- Two of these carry the end of a lattice spine on the head above its wheel bogie, one on each side.
- Datum: the spine's middle plane and the top face of its lower chords. The chord's centre is 375 mm out; the chord is 80 mm wide. Its corners are rounded to 6 mm, and its open end lies 31 mm past the leg's middle, along the spine.
- The head's deck is a plate whose flat underside lies 272 mm above the datum. The leg meets it 175 mm out. The deck ends 215 mm out, and there are 164 mm between its flanges. A 30 mm locking pin slides through a 31 mm hole in it, 120 mm out.
- Both faces are level, and both joints are welded.
- Load: up to 22 kN vertically on one leg, when the machine leans.
- The welded spine is dipped in molten zinc, so no closed hollow may remain.
- 40 a year, outdoors.

The leg climbs 272 mm while it moves 200 mm inward, so it leans 36.3° from upright and is 338 mm long on its axis. The 22 kN become 22 / cos 36.3° = 27 kN along it.

Square tube 60 x 60 x 4 mm in S355 has about 855 mm², so that is 32 MPa. Two vent holes side by side take 96 mm² of it, which makes 36 MPa there; they lie halfway across their walls, where the leg's bending inward or outward hardly strains them. The rest of its strength is there for the bending that a welded frame puts into a leaning leg.

Both ends are sawn at the same 36.3°, parallel to each other, so the tube sits flat on chord and deck. The cut makes each end 74 mm long. On the chord it reaches 3 mm past the 68 mm flat on either side, over a gap of up to 0.9 mm that the weld fills. At the chord's open end only 1 mm of chord is left beside the tube, too little for a fillet. That edge of the foot is drawn plain; it must be bevelled by 3 mm and welded flush. The bevel is ground when the leg is fitted, since left and right legs need it on opposite walls. Under the deck the tube ends 3 mm inside the deck's edge and 2 mm short of the locking pin's hole; the weld there is ground back until the pin passes.

The welds close both ends, so each end has two 12 mm holes, through the two walls that face along the spine, 19 mm from the end along the axis. That is 15 mm from the sawn face, clear of the welds. A single 10 mm hole 70 mm from each end doesn't empty the tube. Its nearest edge is 70 x cos 36.3° - 5 = 51 mm from the sawn face. With the spine upright, the foot then keeps about 170 cm³ of pickling acid, which can burst out as steam in the bath, and then over 1 kg of zinc; the head keeps as much air and stays bare inside. The 12 mm holes begin 19 x cos 36.3° - 6 = 9 mm from the sawn face, so about 30 cm³ stays while the spine is level. Less stays when one end of the spine is hung lower to drain: one hole of each pair then lies on the low side of the foot, and one on the high side of the head.

CAD program (build123d, mm):

```python
"""Head leg, lying along X: the origin is the middle of its foot, on the chord's top face 375 mm out; +X runs up to the deck, +Y faces inward and down."""

import math
from collections import namedtuple
from build123d import *

def sin(degrees):
    return math.sin(math.radians(degrees))


def cos(degrees):
    return math.cos(math.radians(degrees))


def slope(rise, run):
    return math.degrees(math.atan2(rise, run))


ON_BASE = (Align.CENTER, Align.CENTER, Align.MIN)
CHORD_X = 375
LOW_CHORD_Z = 830
LOW_CHORD_SIZE = 80
TRUSS_FLOOR = LOW_CHORD_Z + LOW_CHORD_SIZE / 2
VENT_D, VENT_FROM_END = 12, 19  # for zinc and air: close to the ends, yet clear of the welds
DECK_TOP = 1150
DECK_T = 8
DECK_LEG_X = 175
Hole = namedtuple("Hole", "at along d depth tapped", defaults=(False,))
Length = namedtuple("Length", "section length start end holes", defaults=(0, 0, ()))


def box_section(w, h, wall):
    return {"type": "box", "w": w, "h": h, "wall": wall, "r": min(2 * wall, 10)}


def vents(length, depth, inset=VENT_FROM_END, both_walls=False):
    """A vent near each end of a tube that is galvanised; through both walls, it drains whichever side lies up."""
    return tuple(Hole((x, 0, -depth / 2), (0, 0, 1), VENT_D, depth if both_walls else 10) for x in (inset, length - inset))


def raker(section, rise, run, inset=VENT_FROM_END, both_walls=False):
    """A galvanised tube between two parallel faces "rise" apart, whose ends lie "run" beside each other."""
    length, mitre = math.hypot(rise, run), slope(run, rise)
    return Length(section, length, mitre, mitre, vents(length, section.get("h", section.get("d")), inset, both_walls))


HEAD_LEG = raker(box_section(60, 60, 4), DECK_TOP - DECK_T - TRUSS_FLOOR, CHORD_X - DECK_LEG_X, both_walls=True)
cut = HEAD_LEG

section = cut.section
spare = 2 * section.get("w", section.get("d", 0))
with BuildPart() as bar:
    with BuildSketch(Plane.YZ.offset(-spare)):
        if section["type"] == "box":
            RectangleRounded(section["w"], section["h"], section["r"])
            RectangleRounded(section["w"] - 2 * section["wall"], section["h"] - 2 * section["wall"], section["r"] - section["wall"], mode=Mode.SUBTRACT)
        elif section["type"] == "rect":
            Rectangle(section["w"], section["h"])
        elif section["type"] == "angle":
            Rectangle(section["w"], section["wall"], align=Align.MIN)
            Rectangle(section["wall"], section["h"], align=Align.MIN)
        elif section["type"] == "polygon":
            Polygon(*section["outline"], align=None)
        else:
            Circle(section["d"] / 2)
            if "wall" in section:
                Circle(section["d"] / 2 - section["wall"], mode=Mode.SUBTRACT)
    extrude(amount=cut.length + 2 * spare, dir=(1, 0, 0))
    if spare:
        split(bisect_by=Plane((0, 0, 0), z_dir=(cos(cut.start), -sin(cut.start), 0)), keep=Keep.TOP)
        split(bisect_by=Plane((cut.length, 0, 0), z_dir=(cos(cut.end), -sin(cut.end), 0)), keep=Keep.BOTTOM)
    for hole in cut.holes:
        with Locations(Plane(hole.at, z_dir=hole.along)):
            Cylinder(hole.d / 2, hole.depth, align=ON_BASE, mode=Mode.SUBTRACT)

result = bar.part
```
